Last link of a robot arm: it joins the final joint to the gripper. Measure from the joint's middle plane, along the axis.

- Joint output: a 66.96 mm spigot up to 13 mm with a flange below 2 mm; the rest stays within 62 mm across and ends at 39. Six countersunk M3 screws enter it radially at 7.5 mm, at 45, 90, 135, 225, 270 and 315°.
- A cover band, bore 73.2 and outside 75.3 mm, surrounds the first 12.6 mm and must not touch.
- Gripper: a 60 mm disc seated at 61 mm, with a 24.96 mm pilot 3 mm long and six M4 screws on a 49 mm circle, every 60° from 0°.
- Camera collar: bore 76.3 mm, from 16 to 36 mm, held by two radial M4 screws at 26 mm, at 5 and 150°.

The joint twists with up to 34 N m. Payload is 1.2 kg, 116 mm beyond the gripper's seat. Outdoor use; five a year.

All the mating faces share one axis, so this is a turned cup in 6061-T6, with its holes drilled in a jig and its skin painted outside the fits.

The open end is bored to 67 mm for the joint's spigot, and the bore runs on to 54 mm, well past the end of the joint. Outside, the first stretch is 72.6 mm across, which clears the cover band by 0.3 mm all round. From 13 mm on, the skin is 76 mm, a plain cylinder for the camera's collar. The 4.5 mm wall there takes the collar's two M4 threads.

The end wall is 7 mm, ten turns of M4. At 34 N m each of the six screws bears 34/0.0245/6 = 230 N. A 25 mm recess, 4 deep, centres the gripper without bottoming its pilot. The rim has a 6 mm chamfer, which still leaves a 64 mm face under the 60 mm disc.

The part in FreeCAD (millimetres):

```python
"""Tool flange."""

import FreeCAD as App
import Part
from FreeCAD import Vector
from math import cos, dist, radians, sin

FLANGE_L = 61
SMALL_R, SMALL_LIP = 38, 13
MOUTH_GAP = 2
SEAT_IN = 4.5
LIP_IN = 1.7
LIP_SCREW_Z, LIP_SCREWS = 7.5, (45, 90, 135, 225, 270, 315)
TOOL_PCD, TOOL_SCREWS, TOOL_PILOT, TOOL_WALL = 49, 6, 25, 7
COLLAR_Z = (-45, -25)
COLLAR_SCREWS = (5, 150)
CLEAR = {3: 3.4}  # ISO 273
DOWN = Vector(0, 0, -1)


def polar(r, angle, z=0):
    return Vector(r * cos(radians(angle)), r * sin(radians(angle)), z)


def around(count, first=0):
    return [first + 360 * k / count for k in range(count)]


def chamfered(section):
    """The corners (r, z) of a turned section; a third number chamfers that corner."""
    corners = []
    for before, corner, after in zip(section[-1:] + section[:-1], section, section[1:] + section[:1]):
        for other in (before, after) if len(corner) == 3 else (None,):
            share = corner[2] / dist(corner[:2], other[:2]) if other else 0
            corners.append(tuple(a + share * (b - a) for a, b in zip(corner[:2], other or corner)))
    return corners


def turned(section):
    """Revolves a section about z."""
    points = [Vector(r, 0, z) for r, z in chamfered(section)]
    face = Part.Face(Part.makePolygon(points + points[:1]))
    return face.revolve(Vector(0, 0, 0), Vector(0, 0, 1), 360)


def drilled(at, along, d, depth, countersink=0):
    """The tool for a hole, with its 90 degree countersink; it starts 1 mm outside the part."""
    start = at - along
    tool = Part.makeCylinder(d / 2, depth + 1, start, along)
    if countersink:
        sink = (countersink - d) / 2
        tool = tool.fuse(Part.makeCone(countersink / 2 + 1, d / 2, sink + 1, start, along))
    return tool


TOOL_FLANGE_SECTION = [(SMALL_R - SEAT_IN, MOUTH_GAP, 0.5), (SMALL_R - LIP_IN, MOUTH_GAP), (SMALL_R - LIP_IN, SMALL_LIP), (SMALL_R, SMALL_LIP),
                       (SMALL_R, FLANGE_L, 6), (TOOL_PILOT / 2, FLANGE_L, 0.5), (TOOL_PILOT / 2, FLANGE_L - 4), (0, FLANGE_L - 4),
                       (0, FLANGE_L - TOOL_WALL), (SMALL_R - SEAT_IN, FLANGE_L - TOOL_WALL)]
# The countersunk holes in the lip, then the tapped holes at their thread diameter
TOOL_FLANGE_HOLES = [drilled(polar(SMALL_R - LIP_IN, a, LIP_SCREW_Z), polar(-1, a), CLEAR[3], 4, countersink=7.1) for a in LIP_SCREWS]
TOOL_FLANGE_HOLES += [drilled(polar(TOOL_PCD / 2, a, FLANGE_L), DOWN, 4, TOOL_WALL + 1.5) for a in around(TOOL_SCREWS)]
TOOL_FLANGE_HOLES += [drilled(polar(SMALL_R, a, FLANGE_L + sum(COLLAR_Z) / 2), polar(-1, a), 4, 6) for a in COLLAR_SCREWS]

flange = turned(TOOL_FLANGE_SECTION)
flange = flange.cut(TOOL_FLANGE_HOLES)

result = flange.removeSplitter()
Part.show(result)
```
